This piece closes the rear end of a hydraulic gear pump and carries the ends of its two gear shafts; 3,000 are needed a year. Measure from the joint face, midway between the shafts, with x toward the idler and y toward the inlet: two bushes, 39 mm outside and 30 long, sit at x = ±26, and the journals reach 31 mm in. Two 8 mm dowels at x = ±68.5, y = 6 stand 12 mm out into the housing, which is 154 x 124 mm without its two port pads (100 mm wide, out to y = 85.5 and y = -72.5), and four M16 bolts on a 90 mm square have their 24.4 mm washers seated 33 mm behind the joint. Each bush is pushed toward the inlet with 27 kN, oil at up to 200 bar acts inside a 122 x 70 mm oval seal, and leak oil behind the journals must return to the inlet passage, which meets the joint at x = 0, y = 20 to 30.

The cover has to hold two loaded bushes and stay stiff against 200 bar, so it is a solid block of ductile iron, sand cast and milled on the joint face. The bush bores are 37 mm deep, which leaves 6 mm behind each journal for leak oil. A total thickness of 48 mm then leaves an 11 mm floor.

The bolt seats lie only 33 mm back, so the four corners are stepped down and spot-faced to 27 mm for the washers. The heads sink into these steps instead of standing wholly behind the cover.

Two 5 mm drains start from one 10 mm mouth at y = 26 and lean 28 degrees, one to each bore, which they reach just behind the bush. The dowel holes are 7.98 mm for a press fit and 13 mm deep. The outside walls have 1 degree of draft to leave the sand.

The part in CadQuery (millimetres):

```python
"""Rear cover."""

from math import cos, hypot, radians, sin
import cadquery as cq

CENTRES = 52
DRIVE_X, IDLER_X = -CENTRES / 2, CENTRES / 2
HALF, CORNER_R, LOBE_X, CREASE, CREASE_R = 62, 17, 77, (63, 38), 6
DRAFT, EDGE_R, BLEND_R = 1, 2, 2.5
BOLT_PITCH = 90
BOLT_HOLE_D = 17
REAR_T, EAR_T, CROSS_W, EAR_R, SPOT_FACE_D, SPOT_FACE_DEPTH = 48, 33, 45, 18, 27, 1.5
RECESS_DRAFT = 8
BUSH_D = 39
BUSH_SINK = 0.5
BUSH_BORE_DEPTH = 37
DOWEL_DEPTH = 13
DOWEL_PRESS_D = 7.98
DOWELS = [(side * 68.5, 6) for side in (-1, 1)]  # off the centre line, so that no casting fits with inlet and outlet swapped
DRAIN_D, DRAIN_Y, DRAIN_L, DRAIN_SLANT, DRAIN_MOUTH_D, DRILL_POINT = 5, 26, 40, 28, 10, 0.3


def turned(points):
    """A body of revolution about z, from the (radius, z) corners of its section."""
    return cq.Workplane("XZ").polyline(points).close().revolve(360, (0, 0, 0), (0, 1, 0)).val()


def outline():
    """The stack's section: four bolt corners, and a lobe round each gear."""
    x, y = CREASE
    return (
        cq.Sketch()
        .segment((x, -y), (HALF, -HALF))
        .segment((HALF, -HALF), (-HALF, -HALF))
        .segment((-HALF, -HALF), (-x, -y))
        .arc((-x, -y), (-LOBE_X, 0), (-x, y))
        .segment((-x, y), (-HALF, HALF))
        .segment((-HALF, HALF), (HALF, HALF))
        .segment((HALF, HALF), (x, y))
        .arc((x, y), (LOBE_X, 0), (x, -y))
        .assemble()
        .vertices("not (>Y or <Y)")
        .fillet(CREASE_R)
        .reset()
        .vertices(">Y or <Y")
        .fillet(CORNER_R)
        .reset()
    )


def drain(x):
    """The plane at the mouth of the drilling from the inlet to the bush bore at x, on a joint face that looks up."""
    lean = sin(radians(DRAIN_SLANT)) / hypot(x, DRAIN_Y)
    return cq.Plane(
        origin=(0, DRAIN_Y, 0),
        xDir=(DRAIN_Y, x, 0),
        normal=(-x * lean, DRAIN_Y * lean, cos(radians(DRAIN_SLANT))),
    )


def rear_casting():
    """The rear cover's outside: its four corners are stepped down for the bolt heads."""
    step = (
        cq.Workplane("XY", origin=(0, 0, -REAR_T))
        .placeSketch(cq.Sketch().rect(LOBE_X, LOBE_X).vertices().fillet(EAR_R).reset())
        .extrude(REAR_T - EAR_T - SPOT_FACE_DEPTH, taper=RECESS_DRAFT)
        .faces(">Z")
        .edges()
        .fillet(BLEND_R)
    )
    steps = cq.Workplane("XY").rarray(CROSS_W + LOBE_X, CROSS_W + LOBE_X, 2, 2).eachpoint(step.val())
    casting = cq.Workplane("XY").placeSketch(outline()).extrude(-REAR_T, taper=DRAFT).cut(steps)

    # the rims of the steps on the outer walls, and every edge of the rear face
    return (
        casting.faces()
        .filter(lambda f: f.BoundingBox().zmax > -1 or f.BoundingBox().zmax < 1 - REAR_T)
        .edges()
        .filter(lambda e: e.Center().z < 0.1 - EAR_T - SPOT_FACE_DEPTH)
        .fillet(EDGE_R / 2)
    )


cover = rear_casting()

# Bush bores, dowel holes and drains under the joint face at z = 0
bush_bore = turned([
    (0, 0),
    (BUSH_D / 2 + BUSH_SINK, 0),
    (BUSH_D / 2, -BUSH_SINK),
    (BUSH_D / 2, -BUSH_BORE_DEPTH),
    (0, -BUSH_BORE_DEPTH),
])
cover = cover.cut(cq.Workplane("XY").pushPoints([(DRIVE_X, 0), (IDLER_X, 0)]).eachpoint(bush_bore))
cover = cover.cut(cq.Workplane("XY").pushPoints(DOWELS).circle(DOWEL_PRESS_D / 2).extrude(-DOWEL_DEPTH))

drilling = turned([(0, 0), (DRAIN_D / 2, 0), (DRAIN_D / 2, -DRAIN_L), (0, -DRAIN_L - DRILL_POINT * DRAIN_D)])
for x in (DRIVE_X, IDLER_X):
    cover = cover.cut(cq.Workplane(obj=drilling.moved(drain(x).location)))
mouth = turned([(0, 0), (DRAIN_MOUTH_D / 2, 0), (0, -DRILL_POINT * DRAIN_MOUTH_D)])
cover = cover.cut(cq.Workplane(obj=mouth.moved(cq.Location((0, DRAIN_Y, 0)))))

# Bolt holes and their spot faces
cover = cover.cut(
    cq.Workplane("XY").rarray(BOLT_PITCH, BOLT_PITCH, 2, 2).circle(BOLT_HOLE_D / 2).extrude(-REAR_T)
)
cover = cover.cut(
    cq.Workplane("XY", origin=(0, 0, -EAR_T))
    .rarray(BOLT_PITCH, BOLT_PITCH, 2, 2)
    .circle(SPOT_FACE_D / 2)
    .extrude(-REAR_T)
)

result = cover
```
